Two of these join a toy robot's torso to its base, 60,000 a year, and each takes 45 N upward when a child pulls the head and 55 N downward when one leans on it. From the centre of the pad's seat, z up and y to the rear, the base offers a round recess of 20.3 mm with 3.0 mm screw holes at x ±5.8 through a 1.7 mm skin; the torso shell has a 20.2 mm hole just above; and the torso's frame presents a flat rear face at y -9 with a 3.0 mm hole at z 22.6, screwed from behind. A plug that needs a way of 5.4 x 12 mm, long side along y, must pass up through the middle, and a battery of 18.5 mm diameter lies across at y 5, z 30.1.

The pull enters at the frame's face, 9 mm ahead of the pad's centre, so the part is a hollow foot with an upright lug. I mould it in ABS.

The foot is 20 mm across and 9.1 mm high. Two bosses at x ±5.8 take 2.6 mm screws from below, and the gap between them, 6.0 mm at its narrowest, lets the plug through.

The lug is about 8 mm wide and 2.2 mm thick at its screw hole. There 45 N acts on about 11 mm², or 4 MPa. Two gussets brace it against bending, because the force is off centre. They stand about 6.2 mm apart at the screw, clear of its 4.9 mm head, and slope down to pass about 2 mm under the battery.

One slide pin forms the lug's hole; the rest draws along z.

The part in CadQuery (millimetres):

```python
"""Torso pad."""

import math
import cadquery as cq

SIDES = (1, -1)  # the robot's left (+x) and right
SHELL_SCREW = dict(d=2.6, length=10, pilot=2.05, clear=3.0, boss=5.4, bore=5.6)
PAD_D = 20
PAD_BORE = 16.4
PAD_SEAT_Z = 24.9
PAD_TOP_Z = 34
PAD_SCREW_X = 5.8
LUG_W, LUG_T, GUSSET_X, GUSSET_T = 8.4, 2.4, 3.1, 1.2
CHEST_SCREW_Z = 47.5
WEB_Y = -11
WEB_T = 2


def slope(degrees):
    return math.tan(math.radians(degrees))


def rib(x0, x1, y0, y1, foot, top, draft=0.55):
    """An upright wall, at size on its top and thicker toward its foot."""
    w, t, length = abs(x1 - x0), abs(y1 - y0), top - foot
    grow = length * slope(draft)
    return (
        cq.Workplane("XY", origin=((x0 + x1) / 2, (y0 + y1) / 2, foot))
        .rect(w + 2 * grow, t + 2 * grow)
        .extrude(length, taper=draft)
    )


def pilot(at, screw, depth):
    """The hole that a screw forms its thread in, with draft and a lead-in."""
    r, lead_r = (screw["pilot"] + 0.07) / 2, (screw["d"] + 0.2) / 2
    hole = cq.Solid.makeCone(r, r - depth * slope(0.55), depth)
    lead_in = cq.Solid.makeCone(lead_r, lead_r - 0.4 * slope(40), 0.4)
    return cq.Workplane(obj=hole).union(cq.Workplane(obj=lead_in)).translate(at)


def lug_gussets(foot, top, deep, deep_on_top):
    """Two webs that stand back from the edges of an upright lug, clear of its screw's head."""
    side = (
        cq.Workplane("YZ")
        .polyline([(-1, foot), (deep + 1, foot), (deep_on_top, top), (-1, top)])
        .close()
        .extrude(LUG_W, both=True)
    )
    return [rib(s * GUSSET_X, s * (GUSSET_X + GUSSET_T), 0, deep, foot, top).intersect(side) for s in SIDES]


high, lug_y, eye = PAD_TOP_Z - PAD_SEAT_Z, WEB_Y + WEB_T, CHEST_SCREW_Z - PAD_SEAT_Z

pocket = (
    cq.Sketch()
    .circle(PAD_BORE / 2)
    .push([(0, lug_y + LUG_T - PAD_D / 2)])
    .rect(PAD_D, PAD_D, mode="s")
    .reset()
    .push([(s * PAD_SCREW_X, 0) for s in SIDES])
    .circle(SHELL_SCREW["boss"] / 2, mode="s")
    .reset()
)
pad = (
    cq.Workplane("XY")
    .circle(PAD_D / 2)
    .extrude(high, taper=0.6)
    .cut(cq.Workplane("XY").placeSketch(pocket).extrude(high, taper=0.6))
)
for s in SIDES:
    pad = pad.cut(pilot((s * PAD_SCREW_X, 0, 0), SHELL_SCREW, high))

# The lug is screwed to frame and front shell
pad = pad.union(rib(-LUG_W / 2 + 0.2, LUG_W / 2 - 0.2, lug_y + 0.15, lug_y + LUG_T - 0.15, high, eye + 3.5))
for gusset in lug_gussets(high - 1.5, eye + 3, 16.6, 2.4):
    pad = pad.union(gusset.translate((0, lug_y + 0.4, 0)))
pad = pad.cut(
    cq.Workplane("XZ", origin=(0, lug_y - 1, eye))
    .circle(SHELL_SCREW["clear"] / 2)
    .extrude(-(LUG_T + 2))
)

result = pad
```
